Cover of a window cleaning robot; 50,000 a year. It keeps splashes out, at 5 to 40 °C. Datum: the glass under the robot's middle; x across, y up, z off the glass, in mm.

- Chassis: waisted outline 271 x 124 at z=34, with a lip 2.5 high, 1.2 inside. Eight 2.9 screws from below at (±52, ±48) and (±43.5, ±105); posts end at z=44.
- Fan motor: centre, Ø28, top z=83.
- Button: Ø20 at (0, 71). Board face z=74.5, screws (±16.5, 71), (−31.5, 72). Lamps Ø2.5 at y=93.5, 100.5.
- Exhaust grilles: both sides, 89 long, z=65 to 80.5.
- Tank with 20 ml: x=0.5 to 38, y=−51 to −110, and at x>11 on to the lower end; sump at x>11, y<−115, down to z=46.4. A 2.9 screw from above holds it at (6.5, −105). The plug of its spray disc passes a Ø7.2 hole at (22.4, −124.5), which a grommet then seals round the lead.
- Socket: M8 at (0, −121, 78), leaning 14°.
- Hold down the battery's foam (−21, −71.5; top z=74.2 when squeezed) and the rope pin's head (−18, 129.5; z=36.4).
- Guide two leads along the roof.

The fan motor and the power lead's plug settle the height: the motor's top is at 83, and the plug's latch reaches 85. The roof stands at 90 in the middle, and a 2.2 mm wall leaves 4.8 mm over the motor. From there the roof arches down towards both ends.

The shell is moulded in ABS, with 1.5° of draft on its sides. Slides form the two grille windows. At the seam the wall thins to a skirt of 1.08 mm, which drops over the chassis's lip with 0.12 mm of play. Screw bosses hang from the roof to the chassis's posts.

The tank lies in an open pocket with its own 1.8 mm wall, so a leaking tank doesn't wet the boards. Only the leg beside the socket goes deep. Ribs under the roof press on the battery's foam and stop the rope pin from lifting; slotted ribs take the leads. Rib roots are rounded by only 0.55 mm, a quarter of the wall, since thicker roots would leave sink marks on the visible side.

CAD program (FreeCAD, mm):

```python
"""Shell."""

import math
import FreeCAD as App
import Part
from FreeCAD import Vector

HEIGHT = 90
WALL, DRAFT, FINE_DRAFT, ROOT_R = 2.2, 1.5, 0.6, 0.55
BOSS_D = 6
PILOT_D = 2.3
HALF_LENGTH, EDGE_R = 135.5, 4
PLAN_RUN = [(350, 4), (25, 58), (120, 22), (35, 0), (8, 40), (6, 0), (8, -34)]  # end, corner, shoulder, waist
ROOF_RUN = [(295, 7), (5, 79), (1, 0), (25, -80), (10, 0)]  # crown, edge of the band, cove
ARCH = [(0, 0), (35, 0.9), (70, 3.5), (105, 8.2), (140, 17.5)]  # y and fall of the roof
SEAM_Z, LIP, LIP_H = 34, 1.05, 2.5
VENT_LENGTH, VENT_Z, VENT_R = 89, (65, 80.5), 11
BUTTON_Y, BUTTON_D, COLLAR_Z = 71, 20, 81
LAMPS, LAMP_D, LAMP_NECK = [(93.5, 83.7), (100.5, 82.7)], 2.5, 3.5  # y, and z of the roof there
SOCKET_AT, SOCKET_TILT, SOCKET_SEATS = (0, -121, 78.4), 14, (-2.5, -0.3)
SOCKET_FLATS = 7.2
SHELL_SCREWS = [(sx * x, sy * y) for x, y in ((52, 48), (43.5, 105)) for sx in (1, -1) for sy in (1, -1)]
TOWER_Z = 44
WIRE_X, WIRE_SLOT, WIRE_CLIP_H = -22.5, 1.8, 7  # the shell's two leads run along its roof in slotted ribs
WIRE_CLIPS = [(-108, 77.6), (-85.5, 81.1), (-57.5, 84.1), (-20, 86.1), (20, 86.1)]  # y, and z of the slot's end
POCKET_CLIP = (13, -130.3, 43.8)
TANK_X, TANK_Y, TANK_NOTCH = (0.5, 38), (-133.4, -51), (11, -110)
TANK_GAP = 0.3
POCKET_WALL = 1.8
POCKET_R = 0.7  # it clears the tub's edges
TANK_SEAM_Z, TANK_SLOPE, TANK_SHALLOW = 81, 9.5, 4
SUMP_Y, SUMP_Z = (-111, -115), 46.4
TANK_SCREW = (6.5, -105)
NOZZLE_X = 22.4
LEAD_HOLE, LEAD_HOLE_D = (NOZZLE_X, -124.5), 7.2  # in the pocket's floor; the disc's plug passes it
POCKET_FLOOR = (SUMP_Z - TANK_GAP - POCKET_WALL, SUMP_Z - TANK_GAP)
BELLY_Z = 18.3
FLOOR_Z = BELLY_Z + WALL
ROPE_PIN = (-18, 129.5)
ROPE_PIN_Z = 35.4
LID_Z = 23.2
BATTERY = (30, 56, 26)
BATTERY_AT = (-21, -71.5)
TRAY_T = 1.8
PAD_SQUEEZED = 2.7
TRAY_Z = FLOOR_Z + LID_Z
BATTERY_TOP = TRAY_Z + TRAY_T + BATTERY[2]
BOARD_T = 1.6
BUTTON_BOARD_Z = 72.9
BUTTON_SCREWS = [(-16.5, BUTTON_Y), (16.5, BUTTON_Y), (-31.5, 72)]


def run(start, steps, inset):
    """A chain of tangent arcs and lines, moved to its right by inset. Its first arc spans both sides of the y axis."""
    def right(angle):
        return Vector(-math.sin(math.radians(angle)), -math.cos(math.radians(angle)), 0)

    point, heading, chain = Vector(start[0], start[1] - inset, 0), 0, []
    for size, turn in steps:
        if turn:
            radius = size - inset if turn > 0 else -(size + inset)
            centre = point + right(heading) * radius
            chain.append([point, centre - right(heading + turn / 2) * radius, centre - right(heading + turn) * radius])
        else:
            way = Vector(math.cos(math.radians(heading)), -math.sin(math.radians(heading)), 0)
            chain.append([point, point + way * size])
        point, heading = chain[-1][-1], heading + turn
    first, last = chain[0][0], chain[0][-1]
    chain[0] = [Vector(-last.x, last.y, 0), first, last]
    return chain


def mirrored(chain, sx, sy):
    """The chain on the other side of an axis, drawn backwards."""
    return [[Vector(sx * p.x, sy * p.y, 0) for p in reversed(step)] for step in reversed(chain)]


def draw(chain):
    """The wire of a chain of lines (two points each) and arcs (three)."""
    return Part.Wire([(Part.Arc(*step) if len(step) == 3 else Part.LineSegment(*step)).toShape() for step in chain])


def drafted(outline, z0, z1, draft=FINE_DRAFT):
    """The outline at z0, narrowing by the draft on its way up or down to z1."""
    narrowing = abs(z1 - z0) * math.tan(math.radians(draft))
    ends = [[[Vector(p.x, p.y, z) for p in step] for step in outline(inset)] for inset, z in ((0, z0), (narrowing, z1))]
    faces = [Part.Face(draw(end)) for end in ends]
    for a, b in zip(*ends):
        if len(a) == 2:
            faces.append(Part.Face(Part.makePolygon([a[0], a[1], b[1], b[0], a[0]])))
        else:
            arc = Part.Arc(*a).toShape()
            angle = math.degrees(arc.LastParameter - arc.FirstParameter)
            faces.append(Part.makeLine(a[0], b[0]).revolve(arc.Curve.Center, arc.Curve.Axis, angle))
    hull = Part.Shell(faces)
    solid = Part.Solid(hull)
    if solid.Volume < 0:
        hull.reverse()
        solid = Part.Solid(hull)
    return solid


def rounded(*corners):
    """An outline of right angles, from its (x, y, radius) counterclockwise, as a function of its inset."""
    def outline(inset):
        bends = []
        for i, (x, y, r) in enumerate(corners):
            before, after = corners[i - 1], corners[(i + 1) % len(corners)]
            a = Vector(x - before[0], y - before[1], 0).normalize()
            b = Vector(after[0] - x, after[1] - y, 0).normalize()
            turn = a.cross(b).z
            corner = Vector(x, y, 0) + (b - a) * (turn * inset)
            if r:
                r -= turn * inset
                middle = corner + (b - a) * (r * (1 - math.sqrt(0.5)))
                bends.append([corner - a * r, middle, corner + b * r])
            else:
                bends.append([corner])
        chain = []
        for bend, following in zip(bends, bends[1:] + bends[:1]):
            if len(bend) == 3:
                chain.append(bend)
            chain.append([bend[-1], following[0]])
        return chain
    return outline


def oblong(x0, x1, y0, y1):
    return rounded((x0, y0, 0), (x1, y0, 0), (x1, y1, 0), (x0, y1, 0))


def centred(w, h, at=(0, 0)):
    return oblong(at[0] - w / 2, at[0] + w / 2, at[1] - h / 2, at[1] + h / 2)


def slot(a, b, width):
    a, b = Vector(*a), Vector(*b)

    def outline(inset):
        r = width / 2 - inset
        along = (b - a).normalize() * r
        side = Vector(-along.y, along.x, 0)
        return [[b - side, b + along, b + side], [b + side, a + side],
                [a + side, a - along, a - side], [a - side, b - side]]
    return outline


def peg(d, z0, z1, draft=FINE_DRAFT, at=(0, 0)):
    """A round boss or hole, d across at z0 and narrowing towards z1."""
    tip = d / 2 - abs(z1 - z0) * math.tan(math.radians(draft))
    low, high = (d / 2, tip) if z1 > z0 else (tip, d / 2)
    return Part.makeCone(low, high, abs(z1 - z0), Vector(at[0], at[1], min(z0, z1)))


def rod(d, z0, z1, at=(0, 0)):
    return Part.makeCylinder(d / 2, z1 - z0, Vector(at[0], at[1], z0))


def across(points, x0=-80, x1=80):
    """A prism along x, from the (y, z) corners of its section."""
    corners = [Vector(x0, y, z) for y, z in points]
    return Part.Face(Part.makePolygon(corners + corners[:1])).extrude(Vector(x1 - x0, 0, 0))


def roots(solid, low, high):
    """The inside corners of a moulding that lie between two heights."""
    found = []
    for edge in solid.Edges:
        if edge.Degenerated:
            continue
        first, last = edge.FirstParameter, edge.LastParameter
        points = [edge.valueAt(t) for t in (first, (first + last) / 2, last)]
        if all(low - 0.01 < p.z < high + 0.01 for p in points):
            middle = points[1]
            normals = [face.normalAt(*face.Surface.parameter(middle)) for face in solid.ancestorsOfType(edge, Part.Face)]
            apart = normals[0] - normals[-1]
            if apart.Length > 0.5 and solid.isInside(middle + apart * 0.05, 1e-6, False):
                found.append(edge)
    return found


def plan(inset=0.0):
    """Outline of shell and chassis at their seam."""
    chain = run((0, HALF_LENGTH), PLAN_RUN, inset)
    end = chain[-1][-1]
    half = chain + [[end, Vector(end.x, -end.y, 0)]] + mirrored(chain[1:], 1, -1)
    return half + [[p * -1 for p in step] for step in half]


def roof(inset=0.0):
    """All that lies under the crowned band and its two coves, arched from end to end."""
    chain = run((0, HEIGHT), ROOF_RUN, inset)
    end = chain[-1][-1]
    foot = [end, Vector(end.x, 10, 0), Vector(-end.x, 10, 0), Vector(-end.x, end.y, 0)]
    chain = chain + [[a, b] for a, b in zip(foot, foot[1:])] + mirrored(chain[1:], -1, 1)
    section = draw(chain).rotated(Vector(0, 0, 0), Vector(1, 0, 0), 90)
    rows = sorted({(side * y, -fall) for y, fall in ARCH for side in (1, -1)})
    return Part.makeLoft([section.translated(Vector(0, y, z)) for y, z in rows], True, False, False, 8)


def skin(inset=0.0):
    """The shell as one solid; with an inset, the room in it, open below."""
    body = drafted(lambda more: plan(inset + more), SEAM_Z - (0.5 if inset else 0), HEIGHT + 5, DRAFT)
    body = body.common(roof(inset)).Solids[0]
    edges = [e for f in body.Faces if isinstance(f.Surface, Part.BSplineSurface) for e in f.Edges]
    return body.makeFillet(EDGE_R - inset, [e for e in edges if sum(e.isSame(other) for other in edges) == 1])


def vent(grow=0.0, x0=30, x1=60, draft=FINE_DRAFT):
    """The window of the right side insert, as a prism along x."""
    low, high = VENT_Z[0] - grow, VENT_Z[1] + grow
    y = VENT_LENGTH / 2 + grow
    window = rounded((-y, low, VENT_R + grow), (y, low, VENT_R + grow), (y, high, 3 + grow), (-y, high, 3 + grow))
    return drafted(window, x0, x1, draft).rotated(Vector(0, 0, 0), Vector(1, 1, 1), 120)


def tank_seam(y):
    return TANK_SEAM_Z + (y - TANK_Y[1]) * math.tan(math.radians(TANK_SLOPE))


def tank_plan(grow=0.0):
    (x0, x1), (y0, y1), (notch_x, notch_y) = TANK_X, TANK_Y, TANK_NOTCH
    end, r = y0 - 12, 2.5 + grow
    return rounded(
        (x1 + grow, y1 + grow, r),
        (x0 - grow, y1 + grow, r),
        (x0 - grow, notch_y - grow, r),
        (notch_x - grow, notch_y - grow, 4 - grow),
        (notch_x - grow, end, 0),
        (x1 + grow, end, 0),
    )


def pocket_parts(wall=0.0):
    """The bed of the tank's pocket and its sump, or the outside of their wall. Only the leg beside the socket goes down to the sump."""
    grow, depth, end = TANK_GAP + 0.45 + wall, (HEIGHT + 2, SUMP_Z - 4), TANK_Y[0] - 12
    floor = lambda y: (y, tank_seam(y) - TANK_SHALLOW - wall)
    top_y, top_z = floor(SUMP_Y[0] + wall + TANK_GAP)
    foot_y, foot_z = SUMP_Y[1] + wall + TANK_GAP, SUMP_Z - wall - TANK_GAP

    bed = drafted(tank_plan(grow), *depth)
    bed = bed.common(across([floor(-30), floor(-150), (-150, 110), (-30, 110)])).Solids[0]
    lowest = min(bed.Faces, key=lambda f: f.CenterOfMass.z)
    bed = bed.makeFillet(max(POCKET_R, wall), [e for e in lowest.Edges if e.CenterOfMass.y > end + 2])

    sump = drafted(oblong(TANK_NOTCH[0] - grow, TANK_X[1] + grow, end, TANK_NOTCH[1] + 20), *depth)
    slope_end = (foot_y + 3 * (top_y - foot_y), foot_z + 3 * (top_z - foot_z))
    sump = sump.common(across([slope_end, (foot_y, foot_z), (-150, foot_z), (-150, 110)])).Solids[0]
    edges = [e for e in sump.Edges if e.CenterOfMass.z < HEIGHT and e.CenterOfMass.y > end + 2]
    return bed, sump.makeFillet(max(POCKET_R, wall), edges)


def pocket(wall=0.0):
    """The tank's pocket in the shell, or the outside of its wall."""
    bed, sump = pocket_parts(wall)
    return bed.fuse(sump).removeSplitter()


SOCKET = App.Placement(Vector(*SOCKET_AT), App.Rotation(Vector(1, 0, 0), SOCKET_TILT)).toMatrix()

inner, outer = SOCKET_SEATS
middle, room = skin(WALL / 2), skin(WALL)
# its flats keep the socket from turning with the plug's collar
nose_z = (SOCKET_AT[2] - 6, SOCKET_AT[2] + 4)
nose = drafted(slot((0, SOCKET_AT[1]), (0, SOCKET_AT[1] + 0.75), 8.3), *nose_z)
nose = nose.common(drafted(centred(SOCKET_FLATS + 0.3, 12, at=SOCKET_AT), *nose_z))
bed, sump = [part.common(middle) for part in pocket_parts(POCKET_WALL)]
rib = lambda x, y, length: slot((x - length / 2 + 0.7, y), (x + length / 2 - 0.7, y), 1.4)

fittings = [peg(BOSS_D + 0.5, 72, TOWER_Z, at=at) for at in SHELL_SCREWS]
fittings += [peg(BOSS_D + 0.3, HEIGHT, BUTTON_BOARD_Z + BOARD_T, at=at) for at in BUTTON_SCREWS]
fittings.append(peg(BUTTON_D + 3.4, HEIGHT, COLLAR_Z, at=(0, BUTTON_Y)))
for y, z in LAMPS:
    fittings.append(peg(LAMP_D + 3, HEIGHT, z - LAMP_NECK, at=(0, y)))
fittings.append(peg(BOSS_D + 0.2, 67, 58, at=TANK_SCREW))
fittings.append(drafted(oblong(ROPE_PIN[0] - 0.9, ROPE_PIN[0] + 0.9, ROPE_PIN[1] - 1.5, HALF_LENGTH), 76, ROPE_PIN_Z + 1.3, 0.5))  # keeps the rope pin in
fittings += [drafted(rib(WIRE_X, y, WIRE_SLOT + 4.4), z + 2, z - WIRE_CLIP_H) for y, z in WIRE_CLIPS if abs(y - BATTERY_AT[1]) > BATTERY[1] / 2]
for y in (-14, 14):  # ribs that hold the battery down
    fittings.append(drafted(rib(BATTERY_AT[0], BATTERY_AT[1] + y, BATTERY[0] - 2), HEIGHT, BATTERY_TOP + PAD_SQUEEZED))
fittings = Part.makeCompound(fittings).common(middle)

shell = skin().cut(room)
shell = shell.fuse(bed.Solids + fittings.Solids).Solids[0]
shell = shell.makeFillet(ROOT_R, roots(shell, SEAM_Z + 1, HEIGHT))  # a quarter of the wall: more would sink the roof
shell = shell.fuse(sump)
for side in (1, -1):  # keys that keep the button from turning
    shell = shell.fuse(drafted(centred(3, 1.2, at=(0, BUTTON_Y + side * (BUTTON_D / 2 + 0.9))), COLLAR_Z + 1, COLLAR_Z - 2))
shell = shell.fuse(drafted(centred(1.4, WIRE_SLOT + 5, at=POCKET_CLIP), POCKET_FLOOR[0] + 1, POCKET_CLIP[2] - 3.5).common(middle))
shell = shell.fuse(Part.makeCone(6, 7.5, 1, Vector(0, 0, inner)).transformed(SOCKET).common(middle))
shell = shell.removeSplitter()
shell = shell.cut(drafted(lambda more: plan(LIP + more), SEAM_Z - 1, SEAM_Z + LIP_H + 0.2, DRAFT))
shell = shell.cut(pocket())
window = vent(0.2, 56, 34)
shell = shell.cut([window, window.rotated(Vector(0, 0, 0), Vector(0, 0, 1), 180)])
shell = shell.cut(peg(BUTTON_D + 0.1, COLLAR_Z - 0.01, HEIGHT, at=(0, BUTTON_Y)))
shell = shell.cut([rod(LAMP_D, z - LAMP_NECK - 1, HEIGHT, (0, y)) for y, z in LAMPS])
shell = shell.cut(Part.makeCone(6, 8, 0.9, Vector(0, 0, outer)).transformed(SOCKET))
shell = shell.cut(nose)
shell = shell.cut([peg(PILOT_D + 0.1, TOWER_Z, 72, 0.5, at).common(room) for at in SHELL_SCREWS])
shell = shell.cut([peg(PILOT_D + 0.05, BUTTON_BOARD_Z + BOARD_T, 83, 0.5, at) for at in BUTTON_SCREWS])
shell = shell.cut([peg(PILOT_D + 0.05, 70, 59.5, 0.5, TANK_SCREW), rod(LEAD_HOLE_D, *POCKET_FLOOR, LEAD_HOLE)])
shell = shell.cut([drafted(centred(WIRE_SLOT + 0.1, 3, at=(WIRE_X, y)), z - 11, z) for y, z in WIRE_CLIPS])
shell = shell.cut(drafted(centred(3, WIRE_SLOT, at=POCKET_CLIP), POCKET_CLIP[2] - 4, POCKET_CLIP[2]))

result = shell
Part.show(result)
```
